Coolant runs under a robot's foot, and this seal keeps it out of the wiring space above. It lies between the cast base and a flat steel plate, 128 × 268 mm, in a recess 1 mm larger all round. With the robot's vertical axis as datum, the plate covers x = ±64 and y = −51 to 217, and the opening to be sealed covers x = ±52 and y = −39 to 205. Ten M4 screws stand at x = ±57 with y = −44, 41, 125 and 210, and at x = 0 with y = −44 and 210. Round each screw a steel ring, 6.4 mm across, holds plate and casting 1 mm apart. The plate comes off for service. We need 3,000 a year.

The gap is fixed at 1 mm, so the seal has to be soft enough to close it without bowing the plate between screws. Closed-cell nitrile foam does that and soaks up no coolant. A sheet of 1.5 mm is squeezed by a third.

The outline follows the plate, with 6 mm corners. The window is 100 × 240 mm, which leaves a band 14 mm wide. It overlaps the opening by 2 mm on each side, so 12 mm of it bears on the casting.

The screw holes are 6.6 mm, 0.1 mm clear round the steel rings, and have 3.7 mm of foam on either side. The piece is flat with one thickness, so a steel-rule die cuts outline, window and holes in one stroke.

The part in FreeCAD (millimetres):

```python
"""Bottom gasket."""

import FreeCAD as App
import Part
from FreeCAD import Vector

GASKET_SHEET = 1.5
GASKET_HOLE = 6.6
BOTTOM_PLATE = (-64, 64, -51, 217)
BOTTOM_SCREWS = [(x, y) for x in (-57, 57) for y in (-44, 41, 125, 210)] + [(0, -44), (0, 210)]


def rounded_box(u0, u1, v0, v1, radius, height):
    block = Part.makeBox(u1 - u0, v1 - v0, height, Vector(u0, v0, 0))
    upright = [e for e in block.Edges if e.BoundBox.ZLength > height / 2]
    return block.makeFillet(radius, upright)


window = (-50, 50, -37, 203)
screws = BOTTOM_SCREWS

sheet = rounded_box(*BOTTOM_PLATE, 6, GASKET_SHEET)
sheet = sheet.cut(rounded_box(*window, 8, GASKET_SHEET))
holes = [Part.makeCylinder(GASKET_HOLE / 2, GASKET_SHEET + 2, Vector(x, y, -1)) for x, y in screws]
sheet = sheet.cut(holes)

result = sheet
Part.show(result)
```
